Two rear lamps of a robot shine out through a ball-shaped grey housing of 45 mm outer radius, and each needs a dark surround that fills the hole round it and keeps stray light out of the housing. The holes are 8.3 mm across, run straight to the rear, and lie 16.1 mm from the ball's centre line, one to each side; the lamp is 5 mm across on a 5.8 mm rim, whose face is 36.7 mm behind the ball's centre, and its tip is at 40.9. There is no load but a fingertip, and 120,000 are needed a year.

The collar is a short black ABS tube that stands on the lamp's rim and is glued in its hole. It is 8.25 mm across at the back and narrows outward by 0.6 degrees, which lets it leave the mould.

The bore is 5.4 mm and opens outward by 1 degree. That leaves 0.2 mm round the lamp, while the 5.8 mm rim still covers the tube's inner edge.

The front follows the ball, at 45.1 mm radius, so it stands 0.1 mm proud instead of leaving a step inward. Because the hole is off the centre line, this front is slanted: about 6.8 mm high on the side toward the line and 3.6 on the far side.

Both holes are equally far from the line, so one collar turned to suit fits either. It has to be glued in the right turn, which the slant shows at once.

CAD program (FreeCAD, mm):

```python
"""Lamp collar."""

import math

import FreeCAD as App
import Part
from FreeCAD import Vector

DRAFT, DEEP_DRAFT = 1, 0.6
GAP = 0.1  # seam between two mouldings
HEAD_R = 45
REAR_LAMP_X, REAR_LAMP_Z, COLLAR_D, COLLAR_BORE = 14.3, -7.4, 8.2, 5.4
COLLAR_Y = 36.7


def tan(degrees):
    return math.tan(math.radians(degrees))


def make_lamp_collar():
    """Along z from its back, which stands on the lamp's rim; its front follows the ball, whose centre line lies toward -x."""
    length = HEAD_R - COLLAR_Y
    radius = (COLLAR_D + GAP / 2) / 2
    collar = Part.makeCone(radius, radius - length * tan(DEEP_DRAFT), length)

    ball = Part.makeSphere(HEAD_R + GAP)
    ball.Placement = App.Placement(
        Vector(-math.hypot(REAR_LAMP_X, REAR_LAMP_Z), 0, -COLLAR_Y),
        App.Rotation(Vector(1, 0, 0), 90) * App.Rotation(Vector(0, 0, 1), 180),
    )

    bore = Part.makeCone(COLLAR_BORE / 2, COLLAR_BORE / 2 + HEAD_R * tan(DRAFT), HEAD_R)
    return collar.common(ball).cut(bore)


result = make_lamp_collar()
Part.show(result)
```
